The screw that tightens a vehicle's track needs an abutment inside the side beam. The datum is the screw's axis, which runs lengthwise.

- The screw is M16 × 2 and turns in the abutment. In an emergency stop it pushes back with about 7 kN.
- Behind is the end of a 50 × 100 mm box tube, its centre 73 mm below the axis.
- In front is the end of a 60 mm square guide tube, its centre 16 mm below.
- The beam's inner wall is 29 mm to one side, and a backing plate 29 mm to the other. Both tubes lie against the wall. The guide tube is 2 mm wider than the space and stands in a notch in the backing plate.
- The wall's lower edge is 132 mm below the axis. Above, 30 mm is free.

The two tube ends may stand up to 20 mm apart. In turns the tubes twist as one beam, and the twist must pass through here. Mud gets in. Annual need: 80.

Two jobs meet here: a nut for the screw and a joint between two tubes. One thick plate across the beam does both, because each tube can be welded to it all round its accessible edges.

It is S355, 16 mm thick, laser-cut, then drilled and tapped. That gives eight turns of M16 thread. The plate is 58 mm wide to fill the space between wall and backing. The guide tube's outer wall stands 2 mm past its edge; there the weld runs to the backing plate, which is itself welded to this one. It reaches from 131 mm below the axis to 16 mm above, and so covers the ends of both tubes in height.

The screw pushes 23 mm above the box tube's top edge. If only that tube held the plate, 7 kN × 23 mm = 161 N m would bend a 58 × 16 mm section to about 65 MPa, so the thickness is ample. A window of 24 × 56 mm in the lower half takes out 0.16 kg.

The part in FreeCAD (millimetres):

```python
"""Thrust block. Its origin is the tension screw's axis."""

import FreeCAD as App
import Part
from FreeCAD import Vector

BEAM_GAP = 62
BOX_Z = 316
RIB_T = 4
BLOCK_T = 16
BLOCK_ZS = (258, 405)
JACK_Z = 389
RIB_W = BEAM_GAP - RIB_T


def rounded_box(width, length, radius, y):
    """A block BLOCK_T thick, centred on (0, y), with rounded upright edges."""
    box = Part.makeBox(width, length, BLOCK_T, Vector(-width / 2, y - length / 2, 0))
    upright = [e for e in box.Edges if e.BoundBox.ZLength > BLOCK_T / 2]
    return box.makeFillet(radius, upright)


low, high = (z - JACK_Z for z in BLOCK_ZS)
block = rounded_box(RIB_W, high - low, 2, (low + high) / 2)
block = block.cut(rounded_box(24, 56, 8, BOX_Z - 10 - JACK_Z))
block = block.cut(Part.makeCylinder(8, BLOCK_T))  # M16

result = block
Part.show(result)
```
